- Job: the fixed axle on which four finger levers swing, side by side, in a drumming hand.
- Datum: the middle of the frame, along the rod's axis.
- Rails: two 3 mm steel walls with 4 mm reamed holes, inner faces 42 mm and outer faces 45 mm to each side of the datum.
- Levers: brass hubs with 4 H7 bores fill the space between the rails. The levers stand at −31.5, −13, +5.5 and +31.5 mm.
- Motion: each lever rocks 14 to 20 degrees, about 50 times a minute, oiled now and then.
- Worst load: 29 N across the rod at any one lever, when somebody lifts the whole piece by a fingertip.
- It goes in from one side, through one lever after another, must not wander out, and must come out again for repair.
- Dry indoor air; 25 a year.

With 29 N at the lever nearest the middle of an 84 mm span, the bending moment is about 600 N mm. On a 3.97 mm rod that gives 600 / 6.1 = 98 MPa, so strength is no problem. Wear and straightness are, because the hubs rock on the same spots. I take 42CrMo4, hardened to 45 HRC and ground centreless to 3.97 mm, which leaves 0.03 mm of play in the bores, enough for oil.

The rod has to slide through rail and hubs from one end, so it has one diameter and no head. A spring clip outside each rail holds it. The two grooves are 3.2 mm in diameter and 0.65 wide and start 45.3 mm from the middle, 0.3 mm clear of the rails. They lie outside the loaded span, so they do not weaken it. The ends run on to 47.5 mm, with 0.3 mm chamfers that help the rod find each hub.

The part in build123d (millimetres):

```python
"""Pivot rod."""

from build123d import *

BASE_HALF = 45
BORE = 4  # H7, in the hubs; here it only serves as the outer radius of the rings that cut the grooves
SHAFT_D = 3.97
CHAMFER = 0.3
RAIL_PLAY = 0.3  # inside and outside each folded rail
ROD_HALF = 47.5
CLIP_GROOVE_D, CLIP_GROOVE_W = 3.2, 0.65  # DIN 6799 size 3.2
CLIP_Y = BASE_HALF + RAIL_PLAY

with BuildPart() as part:
    Cylinder(SHAFT_D / 2, 2 * ROD_HALF)
    chamfer(part.edges().filter_by(GeomType.CIRCLE), CHAMFER)
    with BuildSketch(Plane.XY.offset(CLIP_Y), Plane.XY.offset(-CLIP_Y - CLIP_GROOVE_W)):
        Circle(BORE)
        Circle(CLIP_GROOVE_D / 2, mode=Mode.SUBTRACT)
    extrude(amount=CLIP_GROOVE_W, mode=Mode.SUBTRACT)

result = part.part
```
